A small four-wheeled trolley runs inside ventilation ducts. In large ducts it needs a wider stance, so each wheel has to move 50 mm further out. The user fits these parts on site.

- Trolley side: a flat face with an M6 thread, 13 mm deep.
- Wheel side: the wheel turns on a shoulder screw with an M6 x 11 end and an 8 mm shoulder. The hub's rubbing face is 12 mm in diameter. The screw must fit as it does in the trolley itself.
- The tyre's middle is 9.4 mm beyond the part's outer face, and its tread 25 mm below the axis.
- Worst load on one wheel: 20 N upward at the tread. Any sideways force on the loaded wheel pushes it toward the trolley.
- Must be tightened without a spanner.
- Dry dust, frequent handling. 1200 a year.

Each end copies what it replaces: an M6 stub 11 mm long for the trolley, and an M6 thread 13 mm deep for the wheel's screw. Between them is a plain 12 mm bar, 50 mm long, as wide as the hub's rubbing face.

The weakest section is the 4.5 mm thread relief at the stub's root. The load gives 20 x 59.4 = 1190 N mm there, and the sideways force only relieves it. Even if the shoulder had worked loose and the stub carried it all, that is 1190 / 8.9 = 134 MPa, which stainless 303 stands. Tightened, the 12 mm shoulder takes it.

For tightening there is a 3 mm cross hole at mid-length, for any pin or drill shank. It lies 6 mm clear of the tapped hole's bottom.

Bright 303 bar turns well and needs no coating, which would wear off the threads with use.

CAD program (build123d, mm):

```python
"""Axle extension. Screws in between deck and wheel pin, to widen the track; a pin through the cross hole tightens it."""

import math
from build123d import *

AXLE_TAP = 13
AXLE_D, AXLE_L = 12, 50
STUB_L = 11
STUB_RELIEF = 2
TOMMY_HOLE = 3
TOMMY_AT = 25


def half_section(*points):
    """Half section of a round piece from (diameter, z) corners."""
    with BuildSketch(Plane.XZ) as section:
        with BuildLine():
            Polyline(*[(d / 2, z) for d, z in points], close=True)
        make_face()
    return section.sketch


def drill_point(d):
    return d / 2 / math.tan(math.radians(59))


def groove(inner_d, outer_d, z, width):
    return half_section((inner_d, z), (outer_d, z), (outer_d, z + width), (inner_d, z + width))


AXLE_DRILL = (5, AXLE_TAP + 3)


def tapped_hole(size, thread, d, depth):
    """A blind hole below z = 0."""
    with BuildPart() as hole:
        revolve(half_section((0, 0), (size, 0), (size, -thread), (d, -thread), (d, -depth), (0, -depth - drill_point(d))))
    return hole.part


def relief_d(size):
    return size - 1.5 * PITCH[size]


PITCH = {3: 0.5, 4: 0.7, 5: 0.8, 6: 1}

with BuildPart() as axle:
    revolve(half_section(
        (0, -STUB_L), (4.6, -STUB_L), (6, 0.7 - STUB_L), (6, 0), (AXLE_D, 0), (AXLE_D, AXLE_L - 0.5), (AXLE_D - 1, AXLE_L), (0, AXLE_L)))
    revolve(groove(relief_d(6), AXLE_D, 0, -STUB_RELIEF), mode=Mode.SUBTRACT)
    with Locations((0, 0, AXLE_L)):
        add(tapped_hole(6, AXLE_TAP, *AXLE_DRILL), mode=Mode.SUBTRACT)
    with Locations((0, 0, AXLE_L - TOMMY_AT)):
        Cylinder(TOMMY_HOLE / 2, 2 * AXLE_D, rotation=(0, 90, 0), mode=Mode.SUBTRACT)

result = axle.part
```
